Above each axle of a robot, two bars run lengthwise, one along each side wall under an equipment tray. Above the rocking front axle they also take the push of its roll springs. One design serves all four places, 40 a year. Lengths run from the bar's middle.

- Bulkheads stand 155 mm either way; leave 3 mm at each for sealant.
- Side wall: M6 screws at ±26 and ±77 mm, 12.5 mm below the tray.
- Tray: M6 screws from above at ±52 and ±125 mm, 12.5 mm from the wall.
- A stop block hangs below on two M6 screws at ±11 mm, on the same line.
- A spring plunger presses upward at 99 mm. Its crown stands 25.2 mm below the tray at rest and needs about 0.2 mm of play. Its contact wanders from 5 to 14 mm off the wall.
- Total upward load: 2.9 kN at most.
- Mud and water reach the underside.

The plunger's rest height leaves 25 mm below the tray. The screw lines lie 12.5 mm from both tray and wall, so a 25 mm square bar puts every hole on a centreline. It also catches the plunger over its whole path, with at least 5 mm to the edge.

The bar is 6061-T6, sawn to 304 mm, drilled and tapped M6 right through, then anodised. Through holes let the same bar serve left and right, front and rear. The nearest crossing holes, at 11 and 26 mm, keep 9 mm of metal between them.

The wall screws hold the bar against the upward push; the tray screws, put in from above, can't. The plunger pushes 22 mm beyond the last wall screw, at 77 mm. If the whole 2.9 kN came there, on a section cut by that screw's 6 mm hole, bending would be 2,900 x 22 / 2,570 = 25 MPa.

CAD program (CadQuery, mm):

```python
"""Stop bar."""

import cadquery as cq

STOP_BLOCK_PITCH = 22
BEAD = 3
TUNNEL = 310
STOP_BAR = 25
STOP_SIDE_Y, STOP_TOP_Y = (-77, -26, 26, 77), (-125, -52, 52, 125)

SIDES = (1, -1)
STOP_BLOCK_HOLES = [(0, s * STOP_BLOCK_PITCH / 2) for s in SIDES]
STOP_BAR_L = TUNNEL - 2 * BEAD

result = (
    cq.Workplane("XY")
    .box(STOP_BAR, STOP_BAR_L, STOP_BAR)
    .faces(">X")
    .workplane(origin=(0, 0, 0))
    .pushPoints([(y, 0) for y in STOP_SIDE_Y])
    .hole(6)
    .faces(">Z")
    .workplane(origin=(0, 0, 0))
    .pushPoints([*STOP_BLOCK_HOLES, *((0, y) for y in STOP_TOP_Y)])
    .hole(6)
)
```
